Inside a wafer robot's column, three cables and an air tube twist as the column turns. This bracket holds the upper end of the bundle, so that the twist stays in the 493 mm below it.

- Datum: the column's axis and the neck's lower rim, a flat ring facing down, 122 mm inside and 138 mm outside. The bracket hangs on this rim.
- The column's bore, 140 mm, surrounds rim and bracket.
- The bundle runs parallel to the axis, 30 mm from it.
- It is gripped by a bought rubber-lined P-clip: eye 11 mm, band 12 mm wide and 1.8 mm thick, hole for M4 13 mm from the eye's centre. The clip's middle must be 14 mm above the rim.
- Twist: 170° either way, for years. The clip must not turn or creep.
- The clip is closed on the bundle first, and the bracket then fitted from below.
- Make 300 a year.

The clip's eye is centred 31 mm inward of the rim and 14 mm above it, so the bracket is an L: a flat foot under the rim and a post that rises inside the neck.

The foot is 8 mm thick. Two M3 screws go up through it, 14 mm apart and 65 mm from the column's axis. That puts them in the middle of the 8 mm wide rim. The foot ends at 68.5 mm with rounded corners, which clear the column's bore.

The post's face stands 7.3 mm from the bundle's axis, which is half the clip's eye plus its band. It is 29 mm wide, so that it backs both the clip's eye and its screw. At 10 mm thick it gives the M4 screw a full thread without a nut.

It is milled from 6061-T6 plate. One solid piece keeps the post square to the foot, where a folded sheet would have too little thickness for the thread.

The part in build123d (millimetres):

```python
"""Neck holder."""

from collections import namedtuple
from functools import cache
from build123d import *

CLEARANCE = {2: 2.4, 3: 3.4, 4: 4.5, 5: 5.5, 8: 9}
Clip = namedtuple("Clip", "piece bore width wall ear reach screw")
COLUMN_CLIP = Clip("P-clip 11", 11, 12, 1.8, 1.6, 13, 4)
HOLDER_T, HOLDER_Y, HOLDER_SCREWS, HOLDER_EDGE, HOLDER_POST = 8, (-11, 18), 14, 3.5, 10
NECK_HOLDER_REACH = 35
NECK_HOLDER_RISE = 18
UP = (0, 0, 1)
FLIP = Rot(180, 0, 0)
IN_FACE = (Align.CENTER, Align.CENTER, Align.MAX)
CUT = Mode.SUBTRACT


def from_below(points, z=0):
    return [Pos(x, y, z) * FLIP for x, y in points]


def drill(places, d, depth):
    """Holes into the face at each place; a tapped one has its thread's size."""
    with Locations(*places):
        Cylinder(d / 2, depth, align=IN_FACE, mode=CUT)


def block(xs, ys, zs, mode=Mode.ADD):
    with Locations((sum(xs) / 2, sum(ys) / 2, sum(zs) / 2)):
        Box(*(abs(b - a) for a, b in (xs, ys, zs)), mode=mode)


def prism(sketch, z0, z1, mode=Mode.ADD):
    extrude(Pos(0, 0, z0) * sketch, z1 - z0, dir=UP, mode=mode)


def rounded(points, r):
    with BuildSketch() as s:
        Polygon(*points, align=None)
        fillet(s.vertices(), r)
    return s.sketch


SIDES = (-1, 1)


def holder_screws(reach, z):
    return from_below([(reach, s * HOLDER_SCREWS / 2) for s in SIDES], z)


def holder_clip(rise=0):
    """The seat on a holder's end of the clip whose eye is centred on the z-axis."""
    return Plane((COLUMN_CLIP.bore / 2 + COLUMN_CLIP.wall, COLUMN_CLIP.reach, rise - HOLDER_T / 2), x_dir=(0, -1, 0), z_dir=(-1, 0, 0)).location


def line_holder(reach, rise=0):
    """Carries a lined clip on its end. Between two holders the column's four lines twist with the turn."""
    seat = holder_clip(rise)
    end, root, (near, far) = seat.position.X, reach + HOLDER_EDGE, HOLDER_Y
    with BuildPart() as p:
        prism(rounded([(end, near), (root, near), (root, -near), (end + HOLDER_POST, far), (end, far)], 2), -HOLDER_T, rise)
        if rise:
            block((end + HOLDER_POST, root), HOLDER_Y, (0, rise), CUT)
        drill(holder_screws(reach, -HOLDER_T), CLEARANCE[3], HOLDER_T)
        drill([seat], COLUMN_CLIP.screw, HOLDER_POST)
    return p.part


@cache
def make_neck_holder():
    """The origin lies on the bundle's axis, level with the neck's lower rim; the column's axis is at x = -30."""
    return line_holder(NECK_HOLDER_REACH, NECK_HOLDER_RISE)


result = make_neck_holder()
```
